A fibre adapter reaches into an instrument's port with a small tube, which surrounds the port's 2.5 mm ferrule and holds the front part of a loose ceramic sleeve. We need 3,000 a year.

Datum: the face of the carrier's front wall, on which the tube stops; "ahead" is into the port.

- Carrier: socket 5.900 to 5.922 mm behind the datum. The wall is 1.2 mm thick, with a 4.5 mm hole and a keyway 1.25 mm wide to 2.875 mm radius, its roots rounded 0.475 mm.
- Port: floor 1.3 mm ahead, then a 4.5 mm bore to 5.3 mm ahead. Its keyway is 1.25 mm wide, to 2.9 mm radius and 3.3 mm ahead, with its two edges along the bore chamfered 0.4 mm.
- At a wrong angle, hold the carrier at least 1.5 mm off under 50 N.
- Sleeve: 3.2 mm outside, front end 3.9 mm ahead; 0.2 mm free movement forwards, and it must not escape.
- A neighbour's foot, 4.7 to 5.7 mm across, presses 3 mm behind the datum with up to 700 N during assembly.

The tube must locate by its foot, align by a key and keep a sleeve in. I turn it from brass C360 with a full ring where the key will be, then mill the ring away except for the key. Nickel plating follows.

The foot is 5.88 mm across, so it slips into the socket, and 3 mm long, which also gives the milling collet a grip. It passes the assembly force straight to the wall.

The key is 1.2 mm wide, reaches 2.85 mm from the axis and runs 2.9 mm ahead of the foot. Off its keyway it holds the carrier back by 2.9 - 1.3 = 1.6 mm. At 50 N its root shears at 50/(1.2 x 2.9) = 14 MPa. The cutter leaves R0.5 roots, which the chamfered keyway clears.

The tube is 4.4 mm outside with a 3.4 mm bore, so the sleeve floats. A lip 0.8 mm long narrows the mouth to 2.8 mm: open to the ferrule, closed to the sleeve. Its chamfer leads the ferrule in.

The model, in FreeCAD:

```python
"""Nose. Origin: the middle of the foot's rear end, 3 mm behind the datum; +z is ahead.

The carrier's collar enters the port; the seat, at the collar's root, lies 1.2 mm behind the datum.
"""

import FreeCAD as App
import Part
from FreeCAD import Vector

COLLAR_L = 2.4
WALL_T = 1.2  # the collar's front wall, which stops the nose and has its keyway
SOCKET_D = 5.9  # takes the nose from behind
TUBE_D, MOUTH_D = 4.4, 2.8
TIP_CHAMFER, MOUTH_CHAMFER = 0.3, 0.25
NOSE_OUT, NOSE_LIP = 3.7, 0.8
KEY_W, KEY_L, KEY_D = 1.2, 1.7, 5.7  # enters the keyway of the instrument's port
KEY_ROOT = 0.5  # the cutter's radius
TUBE_BORE = 3.4
BORE_CHAMFER = 0.3
NOSE_FOOT_D, NOSE_FOOT_L = SOCKET_D - 0.02, 3  # slips in
LEAD_D, LEAD_L = KEY_D, 0.3  # lead-in of either foot
TIP = COLLAR_L + NOSE_OUT  # from the seat
BUTT = NOSE_FOOT_L + WALL_T - COLLAR_L  # the feet meet so far behind the seat
NOSE_L = TIP + BUTT


def section(*points):
    """Half a section through the axis, from (diameter, z) corners."""
    corners = [Vector(d / 2, 0, z) for d, z in points]
    return Part.Face(Part.makePolygon(corners + corners[:1]))


def key(length):
    """The nose's section through its key, extruded from the foot's front."""
    base = Vector(0, 0, NOSE_FOOT_L)
    blade = Part.makeBox(KEY_W, KEY_D, length, base + Vector(-KEY_W / 2, -KEY_D, 0))
    body = (
        Part.makeCylinder(KEY_D / 2, length, base)
        .common(blade)
        .fuse(Part.makeCylinder(TUBE_D / 2, length, base))
        .removeSplitter()
    )
    # the upright edges where the blade meets the tube
    roots = [
        e for e in body.Edges
        if abs(e.CenterOfMass.z - NOSE_FOOT_L - length / 2) < 1e-4
        and -TUBE_D / 2 < e.CenterOfMass.y < -TUBE_BORE / 2
    ]
    return body.makeFillet(KEY_ROOT, roots).cut(Part.makeCylinder(TUBE_BORE / 2, length, base))


def tube(length, lip, *foot):
    """A sleeve tube: the foot's end at z = 0, the lipped mouth at z = length; foot gives the corners of its outline."""
    return section(
        *foot, (TUBE_D, length - TIP_CHAMFER), (TUBE_D - 2 * TIP_CHAMFER, length),
        (MOUTH_D + 2 * MOUTH_CHAMFER, length), (MOUTH_D, length - MOUTH_CHAMFER),
        (MOUTH_D, length - lip), (TUBE_BORE, length - lip),
    ).revolve(Vector(0, 0, 0), Vector(0, 0, 1), 360)


nose = tube(
    NOSE_L, NOSE_LIP, (TUBE_BORE, BORE_CHAMFER), (TUBE_BORE + 2 * BORE_CHAMFER, 0), (LEAD_D, 0),
    (NOSE_FOOT_D, LEAD_L), (NOSE_FOOT_D, NOSE_FOOT_L - LEAD_L), (LEAD_D, NOSE_FOOT_L), (TUBE_D, NOSE_FOOT_L),
)
nose = nose.fuse(key(WALL_T + KEY_L)).removeSplitter()  # the key, through the collar's wall and on into the port

result = nose
Part.show(result)
```
